The top member of an air shower's entry frame carries the door's electromagnetic lock, the closer's arm and a door switch. Seen from outside, x runs right from the doorway's middle; heights are from the building floor.

- Jambs 30 mm wide and 45 mm deep stand at both sides. Their tops are cut at 45°, from (±365, 2010) to (±395, 2040).
- The roof sheet lies at 2040 mm. The door's top edge is at 2007 mm.
- On the outer face, M5 screws hold the lock at x −345 and −195, height 2032, and the closer's shoe at x 93 and 137, height 2025.
- A switch barrel, 9.9 mm across and 20 mm long, enters from below at x −120, 15 mm behind the outer face. Its lead leaves upward through a grommet 12 mm across, which hangs 1.5 mm below the roof sheet.
- The door's hinge line is at x 364. A 500 N tug at x −160 loads the lock with 500 × 524 / 634 = 413 N outward.
- Wiped with alcohol.
- 200 a year.

The header spans 790 mm between the cabinets and has to hold screws in a face that can't be reached from behind. It is a 30 × 45 mm stainless tube with a 2 mm wall, the same depth as the jambs and 3 mm clear of the door. Both ends are mitred at 45°, with the long side up, to match the jambs for welding.

Four countersunk holes in the outer face take M5 rivet nuts, which give the screws more thread than the 2 mm wall and sit flush under the lock and the shoe.

The switch goes through a 10 mm hole in the lower wall. Above it, a 13 mm hole clears the 12 mm grommet, so the header can lie against the roof sheet.

The tug is shared by the lock's two screws. It bends the tube most at x −195, with 34,400 N mm. Less the nut's hole, the section has about 2,750 mm³, so the stress is 13 MPa.

The tube is sawn and drilled. Grade 304 stands alcohol without paint.

CAD program (build123d, mm):

```python
"""Entry header. The origin is the middle of the tube, 2025 mm above the building floor and 22.5 mm behind the outer face, which looks toward -y."""

from build123d import *

WIDTH = 1590
CABINET_W = 400
PASSAGE = WIDTH - 2 * CABINET_W
CEILING = 2040
RIVET_NUT_HOLE = 7
RIVET_NUT_HEAD = 9
LEAD_CLEAR = 13
TUBE_T = 2
FRAME_W, FRAME_D = 30, 45
HEADER_Z = CEILING - FRAME_W / 2
LEAF_D = 30
REED_X = -120
REED_D = 10
SHOE_X = 115
SHOE_SCREW_X = 22
LOCK_X = -270
MAGNET_SCREW_Z = 2032
LOCK_SCREW_X = 75
HEADER_SCREWS = [(x + s * half, z) for x, half, z in ((SHOE_X, SHOE_SCREW_X, HEADER_Z), (LOCK_X, LOCK_SCREW_X, MAGNET_SCREW_Z)) for s in (-1, 1)]


def tube(w, h, wall):
    with BuildSketch(mode=Mode.PRIVATE) as section:
        RectangleRounded(w, h, 1.5 * wall)
        RectangleRounded(w - 2 * wall, h - 2 * wall, 0.5 * wall, mode=Mode.SUBTRACT)
    return section.sketch


def holes(plane, places, d, reach):
    """Cuts round holes through whatever lies within reach of the plane."""
    with BuildSketch(plane, mode=Mode.PRIVATE) as circles:
        with Locations(*places):
            Circle(d / 2)
    extrude(circles.sketch, amount=reach, both=True, mode=Mode.SUBTRACT)


def nut_seats(face, places):
    """Countersunk holes for rivet nuts in one wall of a tube."""
    with Locations(*[face.location * Pos(*place) for place in places]):
        CounterSinkHole(RIVET_NUT_HOLE / 2, RIVET_NUT_HEAD / 2, TUBE_T, 90)


def mitred_rail(half, high, deep, stile):
    """A tube along x whose upper face is the long one, mitred to stiles of that width."""
    with BuildPart(mode=Mode.PRIVATE) as rail:
        extrude(Plane.YZ * tube(deep, high, TUBE_T), amount=half, both=True)
        for s in (-1, 1):
            split(bisect_by=Plane((s * (half - stile / 2), 0, 0), z_dir=(-s * high, 0, stile)))
    return rail.part


reed = [(REED_X, (LEAF_D - FRAME_D) / 2)]
with BuildPart() as header:
    add(mitred_rail(PASSAGE / 2, FRAME_W, FRAME_D, FRAME_W))
    nut_seats(Plane.XZ.offset(FRAME_D / 2), [(x, z - HEADER_Z) for x, z in HEADER_SCREWS])
    holes(Plane.XY.offset(-FRAME_W / 2), reed, REED_D, TUBE_T)
    holes(Plane.XY.offset(FRAME_W / 2), reed, LEAD_CLEAR, TUBE_T)

result = header.part
```
